- Cover for a drone's flight-controller board, under a canopy; dry use, 100 a year.
- Datum: the centre of the board's upper face.
- Board: 42 x 58 x 1.6 mm, with 2.4 mm holes 35 x 51 mm apart. It lies in a base 46 x 62 mm outside, whose rim ends 0.8 mm below the datum.
- Eleven cable sockets stand along all four edges, 4.25 mm high, mouths outward. All lie within 14 mm of the middle of their edge, and their backs are inside the cover.
- Each plug has a latch on top, which must be pressed by finger with the cover on.
- The board carries a sounder and an air-pressure sensor.
- A shelf hangs 14 mm above the board. It is 70 mm across the board and 56 mm along it, with a notch 20 mm wide and 12 mm deep in the middle of each 56 mm side, for a finger on the plugs there.
- The cover must help to hold the board firmly, since the board carries the gyro.

Latches on all four sides rule out a plain box with slots for the cables. Each side has a bay 28 mm wide, open through wall and roof, so a finger comes down on the latch from above. What remains is a roof on four corners. A plain two-part mould could make it, since every opening runs straight up and down, but at 100 a year it is printed in nylon powder, with no tool to pay off.

The outline matches the base at 46 x 62 mm. The roof is 7 mm above the board, 1.2 mm thick, and half the height of the shelf. Corner bosses 5 mm in diameter stand on the board round its holes. The skirt reaches 0.5 mm down over the board's edge and stops 0.3 mm short of the base. The screws therefore clamp the board, not the two rims.

Nine slots, 20 x 1.6 mm, let out the sounder's tone and let the pressure sensor read the air.

The part in CadQuery (millimetres):

```python
"""Flight lid."""

import cadquery as cq

PCB = 1.6
BOARD, BOARD_HOLES, BOARD_ROUND, BOARD_HOLE = (42, 58), (35, 51), 2, 2.4
CASE_PLAY = 0.4
CASE_WALL = 1.6
CASE_FLOOR = 1.2
CASE_BOSS = 5
LID_H = 7
LID_SKIRT = PCB / 2 - 0.3  # stops short of the base, so that the screws clamp the board
CASE = tuple(side + 2 * (CASE_PLAY + CASE_WALL) for side in BOARD)
GH_INSET = 3.3
LID_BAY = 28  # open to the top, so that a finger reaches each latch with the lid on
SIDE_X, END_Y = BOARD[0] / 2 - GH_INSET, BOARD[1] / 2 - GH_INSET
FLIGHT_PORTS = {  # ways, x, y, bearing of the mouth
    "rotor 1": (2, SIDE_X, 0, 0), "rotor 2": (2, SIDE_X, 8, 0), "rotor 3": (2, -SIDE_X, 8, 180),
    "rotor 4": (2, -SIDE_X, 0, 180), "rotor 5": (2, -SIDE_X, -8, 180), "rotor 6": (2, SIDE_X, -8, 0),
    "switch": (2, -8.5, END_Y, 90), "lamp": (2, 8.5, END_Y, 90), "link": (4, 0, END_Y, 90),
    "gps": (7, 6.8, -END_Y, 270), "power": (6, -6.2, -END_Y, 270)}  # unlike counts, so that neither lead fits its neighbour's socket


def grid(dx, dy):
    return [(x * dx / 2, y * dy / 2) for x in (-1, 1) for y in (-1, 1)]


def lid(ports):
    """z = 0 is the board's upper face."""
    cover = (
        cq.Workplane("XY", origin=(0, 0, -LID_SKIRT))
        .box(*CASE, LID_H + LID_SKIRT, centered=(True, True, False))
        .edges("|Z").fillet(BOARD_ROUND + CASE_PLAY + CASE_WALL)
        .faces(">Z").edges().chamfer(0.6)
    )
    cavity = (
        cq.Workplane("XY", origin=(0, 0, -CASE_FLOOR))
        .box(CASE[0] - 2 * CASE_WALL, CASE[1] - 2 * CASE_WALL, LID_H, centered=(True, True, False))
        .edges("|Z").fillet(BOARD_ROUND + CASE_PLAY)
    )
    cover = cover.cut(cavity)
    for bearing in sorted({port[3] for port in ports.values()}):
        bay = (
            cq.Workplane("XY")
            .box(2 * GH_INSET, LID_BAY, 3 * LID_H, centered=(False, True, True))
            .translate((END_Y if bearing % 180 else SIDE_X, 0, 0))
            .rotate((0, 0, 0), (0, 0, 1), bearing)
        )
        cover = cover.cut(bay)
    posts = cq.Workplane("XY").pushPoints(grid(*BOARD_HOLES))
    bosses = posts.circle(CASE_BOSS / 2).extrude(LID_H - CASE_FLOOR)
    holes = posts.circle(BOARD_HOLE / 2).extrude(2 * LID_H, both=True)
    return cover.union(bosses).cut(holes)


plain = lid(FLIGHT_PORTS)
slots = (
    cq.Workplane("XY", origin=(0, 0, LID_H))
    .rarray(1, 4, 1, 9)
    .slot2D(20, 1.6)  # for the sounder and the barometer
    .extrude(-CASE_FLOOR)
)

result = plain.cut(slots)
```
